Four of these slides carry a lathe chuck's top jaws; a plunger moves each 3.7 mm radially. Positions are at mid-travel, from axis and front face; 4,000 a year.

1. Guide: 35 mm wide to 16 deep, 60 to 31, a 28 mm channel to 34. Behind: a 128 mm bore, and a 20 mm pocket to radius 78, 62 deep.
2. Plunger: T-slot slanting 13°, floor 44 mm from the axis at 66 deep, nearer in front; head 30.4 x 10, mouth 18.4 mm. Its front, at 35.5 deep, moves 8 mm either way, and with it a 76 mm nose that reaches forward to 25.5 deep and a ring behind, recessed to 70.5 deep for the hooks' ends.
3. Top jaw: 1.5 mm x 60° serration, pitch line 2 mm in front of the face.
4. Its T-nut: neck 13.96 mm, foot 20 x 8.5 mm, shoulders 6.5 deep, entering from the rim.
5. Cover: 6.3 thick, edge 34.8 mm from the axis, with a 58 mm sleeve that reaches back to 45 deep; keep chips out there.
6. Grip 21.5 kN, 20 mm in front of the face. Grease enters at the rim.

Sliding under 21.5 kN needs a hard skin on a tough core: 20MnCr5, drop forged, milled, case hardened and ground. Four thousand a year pays for the dies.

The flanges are 58 mm wide, 15 mm thick and 66 mm long to resist tipping. Over the plunger's lips they thin to 9.5 mm. The 34.96 mm neck locates the slide sideways, and round reliefs at the flanges' roots let the grinding wheel run out without leaving a sharp corner.

The hook has a 16 mm neck with a 7 mm lug on each side, rounded 1 mm at the root. Its neck widens toward the flanges, where bending is greatest.

A 5.5 mm toe runs 0.2 mm under the cover, and the T-slot is blind at its inner end, so chips have no straight way to the plunger. From the sunk nipple hole at the outer end, drillings feed grooves on both flange faces and the hook.

The model, in CadQuery:

```python
"""Master jaw.

x runs outward from the flanges' inner end, 37 mm from the chuck's axis at mid-travel; z runs forward from the
serration's pitch line, 2 mm in front of the chuck's face. CAVITY_Z, LIP_Z, FLOOR_Z and PLUNGER_Z count from the face.
"""

import math
import cadquery as cq

STROKE, WEDGE = 16, 13  # the plunger's travel and the slant of its slots
SLOPE = math.tan(math.radians(WEDGE))
PLAY = 0.04  # ground sliding fits
LEAD, WEDGE_LEAD = 1, 1.5  # chamfers that lead one piece into another
CAVITY_Z = -27.5
GUIDE_NECK = 35
LIP_Z = -16
FLOOR_Z = -31
PITCH, TOOTH_ANGLE, TOOTH_TIP = 1.5, 60, 0.45  # 1.5 x 60 degree jaw serration
TOOTH_ROOT = PITCH / 4 / math.tan(math.radians(TOOTH_ANGLE / 2))
PITCH_Z = 2  # above the chuck's face
SLOT_W = 14
MASTER_R, MASTER_TEETH = 37, 44
MASTER_L = MASTER_TEETH * PITCH
FLANGE_W, FLANGE_BEVEL, PAD_W, PAD_H = 58, 3, 26, 2
UNDERCUT_D, UNDERCUT_ANGLE, UNDERCUT_OUT, UNDERCUT_UP = 3, 30, 0.6, 1.2  # round grinding relief at the flanges' roots
FLANGE_TOP, FLANGE_BOTTOM = LIP_Z - PITCH_Z - PLAY / 2, FLOOR_Z - PITCH_Z + PLAY / 2
PAD_Z = FLOOR_Z - PITCH_Z - PAD_H
TEE_W, TEE_TOP, TEE_FLOOR = 22, -8.5, -17.5
TEE_END, TEE_END_R = 2, 10  # the T-slot is blind at its inner end
TOE_L = 5.5
TOE_Z = -17
HOOK_W, HOOK_T, HOOK_NECK, HOOK_BACK, HOOK_END = 30, 10, 16, 22, -64
GUSSET_X, GUSSET_R = 32, 8  # the hook's neck widens toward its root
NOTCH_X, NOTCH_Z, NOTCH_R, SHELF_Z = 26, -27.5, 4, -29  # room for the plunger's lips
LUG_FILLET, RUNOUT_Z, RUNOUT_DEEP = 1, -33, 0.5  # each lug's root, and the wheel's run-out above its face
NIPPLE_Z, NIPPLE_CBORE, NIPPLE_SUNK = -26.5, 14, 12
NIPPLE_M = 6
NIPPLE_TAP = 8
GREASE_DEEP, CROSS_X, OUTLET_D, OUTLET_Y = 30, 42, 2.5, 21.2
PLUG_M = 5
PLUG_TAP = 6.5
GROOVE_D, GROOVE_DEEP = 5, 0.5  # grease grooves, each shut by the face that it slides on
GROOVE_TOP_X, GROOVE_BOTTOM_X, GROOVE_END = 6, 31, 58  # along the flanges
FEED_D, FEED_ANGLE = 4.5, 40  # grease way down the hook
FEED_Z, FEED_Y, FEED_GROOVE = -53, 12, 3  # its outlets through the lugs stay under the plunger's lips over the whole stroke
PLUNGER_L = 30.5
PLUNGER_Z = CAVITY_Z - PLUNGER_L - STROKE / 2
WEDGE_R = 44
TAPS = {5: 0.8, 6: 1, 8: 1.25, 10: 1.5, 12: 1.75}  # coarse pitches
POINT = 118  # drill point
WEDGE_X = WEDGE_R - MASTER_R  # where the slot's floor crosses the plunger's back, on the master jaw
WEDGE_Z = PLUNGER_Z - PITCH_Z
GROOVE_LIFT = GROOVE_D / 2 - GROOVE_DEEP
FEED_L = (NIPPLE_Z - FEED_Z) / math.cos(math.radians(FEED_ANGLE))


def polar(r, angle):
    return r * math.cos(math.radians(angle)), r * math.sin(math.radians(angle))


def wedge_x(z, depth=0):
    """x on the master jaw of the slanted plane that lies `depth` above the wedge slot's floor."""
    return WEDGE_X - SLOPE * (z - WEDGE_Z) + depth / math.cos(math.radians(WEDGE))


def tapped_hole(m, thread, drilled):
    """Cutter for a blind tapped hole that runs down from z = 0: thread, core, drill point."""
    core = round(m - TAPS[m], 1) / 2
    tip = drilled + core / math.tan(math.radians(POINT / 2))
    return (
        cq.Workplane("XZ")
        .polyline([(0, 0), (m / 2, 0), (m / 2, -thread), (core, -thread), (core, -drilled), (0, -tip)])
        .close()
        .revolve(360, (0, 0), (0, 1))
    )


def tooth_gaps(count, width):
    """Cutter for a row of serration vees."""
    half = (TOOTH_ROOT + TOOTH_TIP) * math.tan(math.radians(TOOTH_ANGLE / 2))
    gaps = cq.Workplane("XZ")
    for k in range(count):
        x = k * PITCH
        gaps = gaps.polyline([(x, -TOOTH_ROOT), (x + half, TOOTH_TIP), (x - half, TOOTH_TIP)]).close()
    return gaps.extrude(width, both=True)


def grease_groove(start, end, d=GROOVE_D):
    """Cutter for a round-bottomed groove whose axis runs along x."""
    r = d / 2
    mid = r * math.sqrt(0.5)
    return (
        cq.Workplane("XY")
        .moveTo(start - r, 0)
        .threePointArc((start - mid, mid), (start, r))
        .lineTo(end, r)
        .threePointArc((end + mid, mid), (end + r, 0))
        .close()
        .revolve(360, (0, 0), (1, 0))
    )


def lug_face():
    """A lug's outer side, from the notch's ceiling to beyond the hook's end: run-out, wedge face, lead-in."""
    lug, past = HOOK_T - PLAY, 3 * LEAD
    runout = [(wedge_x(z, lug - RUNOUT_DEEP), z) for z in (NOTCH_Z, RUNOUT_Z)]
    face = [(wedge_x(z, lug), z) for z in (RUNOUT_Z - 4 * RUNOUT_DEEP, HOOK_END + LEAD)]
    return [*runout, *face, (face[-1][0] - past, face[-1][1] - past)]


def lug_notch():
    """Cutter for the notch beside the hook's neck; it leaves one lug, with a lead-in and a round root."""
    side = lug_face()
    outline = (
        cq.Sketch()
        .polygon([*side, (NOTCH_X, side[-1][1]), (NOTCH_X, NOTCH_Z), side[0]])
        .vertices(">Y")
        .fillet(NOTCH_R)
    )
    return (
        cq.Workplane("XZ", origin=(0, -HOOK_NECK / 2, 0))
        .placeSketch(outline)
        .extrude(FLANGE_W / 2)
        .faces(">Y")
        .edges()
        .fillet(LUG_FILLET)
    )


def feed_plane():
    """Where the grease way comes out of the hook's inner face; the normal points out along it."""
    dz, dx = polar(1, FEED_ANGLE)
    return cq.Plane(origin=(wedge_x(FEED_Z, PLAY), 0, FEED_Z), normal=(-dx, 0, -dz))


def master_plan():
    """The master jaw seen from the front; the flanges' outer ends are bevelled to follow the rim."""
    half = [(0, FLANGE_W / 2), (MASTER_L - FLANGE_BEVEL, FLANGE_W / 2), (MASTER_L, (GUIDE_NECK - PLAY) / 2)]
    return half + [(x, -y) for x, y in reversed(half)]


teeth = tooth_gaps(MASTER_TEETH + 1, GUIDE_NECK)
grease_way = (
    tapped_hole(NIPPLE_M, NIPPLE_TAP, GREASE_DEEP)
    .rotate((0, 0, 0), (0, 1, 0), 90)
    .translate((MASTER_L - NIPPLE_SUNK, 0, NIPPLE_Z))
)
grooves = [
    grease_groove(GROOVE_TOP_X, GROOVE_END).translate((0, 0, FLANGE_TOP + GROOVE_LIFT)),
    grease_groove(GROOVE_BOTTOM_X, GROOVE_END).translate((0, 0, FLANGE_BOTTOM - GROOVE_LIFT)),
]
hook_groove = (
    grease_groove(-FEED_Y, FEED_Y, FEED_GROOVE)
    .rotate((0, 0, 0), (0, 0, 1), 90)
    .translate((wedge_x(FEED_Z, PLAY), 0, FEED_Z))
)
neck, notch = (GUIDE_NECK - PLAY) / 2, lug_notch()

jaw = (
    cq.Workplane("XY", origin=(0, 0, FLANGE_BOTTOM))
    .polyline(master_plan())
    .close()
    .extrude(FLANGE_TOP - FLANGE_BOTTOM)
)

# the shelf under which the plunger passes
jaw = jaw.cut(
    cq.Workplane("XY", origin=(0, 0, PAD_Z))
    .box(HOOK_BACK, 2 * FLANGE_W, SHELF_Z - PAD_Z, centered=(False, True, False))
)

# the neck and its toe
jaw = jaw.union(
    cq.Workplane("XZ")
    .polyline([(0, FLANGE_TOP), (MASTER_L, FLANGE_TOP), (MASTER_L, TOOTH_TIP), (0, TOOTH_TIP),
               (0, TEE_TOP), (-TOE_L, TEE_TOP), (-TOE_L, TOE_Z), (0, TOE_Z)])
    .close()
    .extrude(neck, both=True)
)
jaw = jaw.union(
    cq.Workplane("XY", origin=(HOOK_BACK, 0, PAD_Z))
    .box(MASTER_L - HOOK_BACK, PAD_W, FLANGE_BOTTOM - PAD_Z, centered=(False, True, False))
)

# the hook
x, z = wedge_x(HOOK_END + WEDGE_LEAD, PLAY), HOOK_END + WEDGE_LEAD
jaw = jaw.union(
    cq.Workplane("XZ")
    .polyline([(0, SHELF_Z), (0, z + x / SLOPE), (x, z), (x + WEDGE_LEAD, HOOK_END),
               (HOOK_BACK, HOOK_END), (HOOK_BACK, SHELF_Z)])
    .close()
    .extrude(HOOK_W / 2, both=True)
)
gusset = (
    cq.Sketch()
    .polygon([(HOOK_BACK, HOOK_END), (GUSSET_X, PAD_Z), (MASTER_L, PAD_Z), (MASTER_L, SHELF_Z),
              (HOOK_BACK, SHELF_Z), (HOOK_BACK, HOOK_END)])
    .vertices(cq.selectors.NearestToPointSelector((GUSSET_X, PAD_Z, 0)))
    .fillet(GUSSET_R)
)
jaw = jaw.union(cq.Workplane("XZ").placeSketch(gusset).extrude(HOOK_NECK / 2, both=True))
jaw = jaw.cut(notch).cut(notch.mirror("XZ"))

# mouth of the T-slot, and the grinding reliefs
jaw = jaw.cut(
    cq.Workplane("XY", origin=(0, 0, TEE_TOP))
    .box(2 * MASTER_L, SLOT_W, TOOTH_TIP - TEE_TOP, centered=(True, True, False))
)
out, up = polar(UNDERCUT_D, UNDERCUT_ANGLE)
relief = (
    cq.Workplane("YZ")
    .moveTo(neck + UNDERCUT_OUT + out, FLANGE_TOP + UNDERCUT_UP + up)
    .slot2D(3 * UNDERCUT_D, UNDERCUT_D, UNDERCUT_ANGLE)
    .extrude(MASTER_L, both=True)
)
jaw = jaw.cut(relief).cut(relief.mirror("XZ"))

# head of the T-slot, square-cornered as its cutter leaves it
jaw = jaw.cut(
    cq.Workplane("XY", origin=(TEE_END, 0, TEE_FLOOR))
    .box(2 * MASTER_L, TEE_W, TEE_TOP - TEE_FLOOR, centered=(False, True, False))
    .edges("|Z")
    .fillet(TEE_END_R)
)
jaw = jaw.cut(teeth)

jaw = jaw.cut(
    cq.Workplane("YZ", origin=(MASTER_L, 0, NIPPLE_Z)).circle(NIPPLE_CBORE / 2).extrude(-NIPPLE_SUNK)
)
jaw = jaw.cut(grease_way)

# grease to both flanges
jaw = jaw.cut(
    cq.Workplane("XZ", origin=(CROSS_X, 0, NIPPLE_Z))
    .circle((PLUG_M - TAPS[PLUG_M]) / 2)
    .extrude(FLANGE_W, both=True)
)
plug = cq.Workplane("XZ", origin=(CROSS_X, FLANGE_W / 2, NIPPLE_Z)).circle(PLUG_M / 2).extrude(PLUG_TAP)
jaw = jaw.cut(plug).cut(plug.mirror("XZ"))
jaw = jaw.cut(
    cq.Workplane("XY")
    .pushPoints([(CROSS_X, OUTLET_Y), (CROSS_X, -OUTLET_Y)])
    .circle(OUTLET_D / 2)
    .extrude(MASTER_L, both=True)
)
for y in (OUTLET_Y, -OUTLET_Y):
    for groove in grooves:
        jaw = jaw.cut(groove.translate((0, y, 0)))

# grease to the wedge: down the hook, across its inner face and out through both lugs
jaw = jaw.cut(cq.Workplane(feed_plane()).circle(FEED_D / 2).extrude(FEED_L, both=True))
jaw = jaw.cut(hook_groove)
jaw = jaw.cut(
    cq.Workplane("YZ")
    .pushPoints([(FEED_Y, FEED_Z), (-FEED_Y, FEED_Z)])
    .circle(OUTLET_D / 2)
    .extrude(MASTER_L, both=True)
)

result = jaw
```
